At the tip of a sprung rocker on a survey boat, an M12 rod end stands upright and carries the frame. This part holds it between the rocker's two side plates, which are 96 mm apart. The stud's axis is the datum; the ball's centre lies 28 mm above the part's top face and the stud ends 54 mm below the ball, with a lock nut on top. M5 screws come in through each side plate, 36 mm forward and 11 mm below the top, and 42 mm aft and 17 mm below it. The ball brings 150 N down at full spring travel. Spray reaches everything, and weight at the tip is unwelcome. 40 a year.

Threads from three directions in one piece call for a milled block. I choose 6061-T6, black anodised against the salt.

The block is 116 × 96 × 23 mm, so it fills the gap and also keeps the side plates square to each other. The full 23 mm is threaded M12, almost two diameters, and the stud comes 3 mm through it. That is far more than 150 N needs, but it guides the stud well against side knocks.

Two pockets, each 32 × 54 mm, are milled from below on either side of the thread. They take off about 0.17 kg and leave a 4 mm roof. As they open downwards, no water stands in them.

The pockets stop 21 mm short of the side faces. The M5 holes, with 13.5 mm of thread and about 16 mm of drilling, therefore end in solid metal.

CAD program (CadQuery, mm):

```python
"""Toe block. Holds the rod end at the rocker's tip. About the rod end's thread, on the top face."""

import cadquery as cq

PITCH = {3: 0.5, 4: 0.7, 5: 0.8, 6: 1.0, 8: 1.25, 12: 1.75, 16: 1.5}  # ISO 261; M16 x 1.5 is the gland thread of EN 60423
ROCKER_X = 990
ROCKER_GAP = 96
TOE_X, TOE_Z, TOE_SCREWS = (-506, -390), (116, 139), [(-488, 128), (-410, 122)]
ARCH_X = 538
SIDES = (-1, 1)


def holes(d, points, s, depth):
    """Cutters for holes that enter at the (x, z) points, on the block's side s."""
    face = cq.Workplane("XZ", origin=(0, s * ROCKER_GAP / 2, 0))
    return face.pushPoints(points).circle(d / 2).extrude(s * depth)


def tapped(m, points, s, depth):
    """Blind tapped holes, drilled three pitches deeper than the thread."""
    drill = holes(round(m - PITCH[m], 1), points, s, depth + 3 * PITCH[m])
    return holes(m, points, s, depth).union(drill)


ball, h = ARCH_X - ROCKER_X, TOE_Z[1] - TOE_Z[0]
block = (
    cq.Workplane("XY", origin=(sum(TOE_X) / 2 - ball, 0, -h))
    .rect(TOE_X[1] - TOE_X[0], ROCKER_GAP)
    .extrude(h)
    .edges("|Z")
    .fillet(6)
)
# lightening pockets
pockets = (
    cq.Workplane("XY", origin=(0, 0, -h))
    .pushPoints([(-31, 0), (35, 0)])
    .rect(32, 54)
    .extrude(h - 4)
    .edges("|Z")
    .fillet(7)
)
block = block.cut(pockets).faces(">Z").workplane(origin=(0, 0, 0)).hole(12)
for s in SIDES:
    block = block.cut(tapped(5, [(x - ball, z - TOE_Z[1]) for x, z in TOE_SCREWS], s, 13.5))

result = block
```
